The left leg of a moving bridge is a welded hollow box. Only its 4 mm outer blade goes down through a narrow deck slot. Please design the wall that closes the leg toward the machine's middle.

Datum: deck top, at the blade's inner face; x points inward, and y rearward from the leg's lower front. The leg's head plate has its underside at z = 152 and its inner edge at x = 44.

The front sheet's outside runs through (y, z) = (0, 4), (0, 50), (-21, 135), (-88, 146). The back sheet's runs through (54, 152), (155, 53), (155, 4). Both are 2 mm thick, inward.

A 3 mm lead comes up the blade's inner face at y = 84, flush in a groove that ends at z = 19, and has to enter the leg. The carriage pushes the leg sideways with up to 140 N, 181 mm above the deck. 100 a year.

A wall that ran straight down would need a slot 52 mm wide in the deck: 48 mm for the leg, and 2 mm of play on each side. So this one drops from the head plate's inner edge to 49 mm above the deck, then slants out at about 43 degrees until it meets the blade 4 mm above the deck. The leg stays a closed box down to there, and the sideways push passes into the blade.

It is 2 mm S235, laser-cut and folded once. Under the sideways push it is one flange of a closed box, and works mainly in tension and compression. At the fold, 140 N x 132 mm = 18.5 N m; over the 45 mm between this wall and the blade that is about 410 N, or 1.4 N/mm² in a section of 2 x 151 mm. Thin sheet is enough, and it is welded to the front, the back and the head plate.

The outline follows the front and back sheets but lies between them, so their edges cover its own and the welds have a corner to run in.

The lower edge would shut against the blade where the lead comes up. A notch there, 8 mm wide and 3 mm deep with rounded corners, lets the 3 mm lead in and keeps the cut edge away from it.

The part in build123d (millimetres):

```python
"""Left leg flank, in the machine's frame: the brief's datum lies at (-144, 628, 93), and the axes point the same way. It is drawn as the right leg's piece, and mirrored at the end."""

from build123d import *

Y = Vector(0, 1, 0)
Z = Vector(0, 0, 1)
CUT = Mode.SUBTRACT
LEG_X = (100, 148)
BLADE_T = 4
SKIN_T = 2
LEG_FRONT, LEG_REAR, KNEE_Z, TIP_Z, LEG_CHIN, LEG_NOSE, LEG_NECK = 628, 783, 143, 97, (607, 228), (540, 239), 682
BEAM_Z = 252
LEG_HEAD_T = 7
LEG_TOP = BEAM_Z - LEG_HEAD_T
SCALE_LEAD_Y = 712
LEAD_NOTCH_W = 8
FLANK_NOTCH = 3


def at_x(x):  # a sketch in y and z, extruded toward +x
    return Plane.YZ.offset(x)


def at_y(y):  # a sketch in x and z, extruded toward -y
    return Plane.XZ.offset(-y)


def outline(*corners):
    """A polygon; a third number rounds that corner."""
    with BuildSketch(mode=Mode.PRIVATE) as sketch:
        Polygon(*[c[:2] for c in corners], align=None)
        for c in corners:
            if len(c) == 3:
                fillet(sketch.vertices().sort_by_distance((*c[:2], 0))[0], c[2])
    return sketch.sketch


def panel(us, vs, r=0):
    """A rectangle between its edges."""
    return outline(*[(u, v, r)[:3 if r else 2] for u, v in ((us[0], vs[0]), (us[1], vs[0]), (us[1], vs[1]), (us[0], vs[1]))])


def about(middle, size):
    return middle - size / 2, middle + size / 2


def prism(plane, sketch, amount, mode=Mode.ADD):
    extrude(plane * sketch, amount, dir=plane.z_dir, mode=mode)


def bent(points, t, r=None):
    """The section of a bent strip: the points run along one face, the metal lies t to their left, and bends have the inner radius r."""
    r, points = r or t, [Vector(*p) for p in points]
    ways = [(b - a).normalized() for a, b in zip(points, points[1:])]
    near, far = [], []
    for p, u, v in zip(points, ways[:1] + ways, ways + ways[-1:]):
        q, left = p + Z.cross(u + v) * (t / (1 + u.dot(v))), u.cross(v).Z
        near.append((p.X, p.Y, r + t * (left > 0))[:3 if abs(left) > 1e-6 else 2])
        far.append((q.X, q.Y, r + t * (left < 0))[:3 if abs(left) > 1e-6 else 2])
    return outline(*near, *far[::-1])


LEG_NOSE_LINE = [(LEG_FRONT, TIP_Z), (LEG_FRONT, KNEE_Z), LEG_CHIN, LEG_NOSE]
LEG_BACK_LINE = [(LEG_NECK, LEG_TOP), (LEG_REAR, KNEE_Z + 3), (LEG_REAR, TIP_Z)]
BLADE_X = LEG_X[1] - BLADE_T


def handed(side):
    """Turns the right leg's piece into the left one's."""
    if side < 0:
        mirror(about=Plane.YZ, mode=Mode.REPLACE)


side = -1

knee, tip = (LEG_X[0], KNEE_Z - 1), (BLADE_X - 1.5, TIP_Z)
slope = Vector(knee[0] - tip[0], 0, knee[1] - tip[1])
with BuildPart() as flank:
    prism(at_y(LEG_REAR), bent([(LEG_X[0], LEG_TOP), knee, tip], SKIN_T), LEG_REAR - LEG_NOSE[0])
    edge = Plane((tip[0], SCALE_LEAD_Y, tip[1]), x_dir=slope, z_dir=Y.cross(slope))
    prism(edge, panel((-FLANK_NOTCH, FLANK_NOTCH), about(0, LEAD_NOTCH_W), 2), SKIN_T, CUT)  # the read head's lead enters the leg
    prism(at_x(LEG_X[0]), outline(*LEG_NOSE_LINE, (LEG_NOSE[0], LEG_TOP), LEG_BACK_LINE[0], (*LEG_BACK_LINE[1], 3 * SKIN_T), LEG_BACK_LINE[2]), BLADE_X - LEG_X[0], Mode.INTERSECT)
    for line in (LEG_NOSE_LINE, LEG_BACK_LINE):  # it lies between the front and the back
        prism(at_x(LEG_X[0]), bent(line[::-1], SKIN_T), BLADE_X - LEG_X[0], CUT)
    handed(side)

result = flank.part
```
